Six 1.5 mm balls run on each side of a gripper finger, between it and its rail. Something must close both ends of the finger so that they can't roll out.

Datum: the ball centres' height, on the finger's centre line. The finger's end face is 5 wide, from 1.5 below to 2.3 above. It has an M1.6 thread at the datum and two 0.85 holes, 0.4 deep, at 1.35 either side and 1.45 up, to stop the closure turning. The balls sit 2.75 either side. The rail's walls are 3.1 out, with grooves that reach 3.5 at ball height.

When the gripper shuts, the end faces of its two fingers come within 2.0 of each other, and each carries a screw head 0.5 high. The balls push only lightly. Each gripper needs four, so 6,000 a year.

At 6,000 a year a small die pays, and the part is flat, so it is pierced, half-sheared and blanked from 304 strip.

Thickness comes from the shut gripper. Each side has 1.0, the screw head takes 0.5, and 0.4 of plate leaves 0.1 a side. That is stiff enough for balls that only nudge it.

The outline follows the finger's end, with a pointed ear at each side. After its 0.3 round the ear reaches 3.28. It stands in front of the ball and inside the rail's groove, 0.2 short of the bottom, so it never rubs.

One 1.7 hole takes the screw. Two half-sheared pips, 0.8 in diameter and 0.2 high, drop into the finger's holes and keep the plate from turning. They come from the same die and need no extra piece.

The model, in CadQuery:

```python
"""End plate, lying flat: the origin is the datum, on the finger's end face; y is up and z points away from the finger."""

import cadquery as cq

FINGER_W = 5
BASE_Z0 = -1.5
BASE_Z1 = 2.3
END_T, END_EAR, END_HOLE, END_R = 0.4, 3.4, 1.7, 0.3
PIP_D, PIP_H, PIP_X, PIP_Z = 0.8, 0.2, 1.35, 1.45  # two half-sheared pips keep each end plate from turning
SIDES = (-1, 1)
PIPS = [(side * PIP_X, PIP_Z) for side in SIDES]


def end_plate_corners():
    """The outline in the flat; its ears stand in the rail's raceways and keep the balls in."""
    ear = END_EAR - FINGER_W / 2
    right = [(FINGER_W / 2, BASE_Z0), (FINGER_W / 2, -ear), (END_EAR, 0), (FINGER_W / 2, ear), (FINGER_W / 2, BASE_Z1)]
    return right + [(-x, y) for x, y in reversed(right)]


plate = (
    cq.Workplane("XY")
    .polyline(end_plate_corners())
    .close()
    .extrude(END_T)
    .edges("|Z")
    .fillet(END_R)
    .pushPoints(PIPS)
    .circle(PIP_D / 2)
    .extrude(-PIP_H)
    .faces(">Z")
    .workplane(origin=(0, 0, END_T))
    .hole(END_HOLE)
    .pushPoints(PIPS)
    .hole(PIP_D, PIP_H)
)

result = plate
```
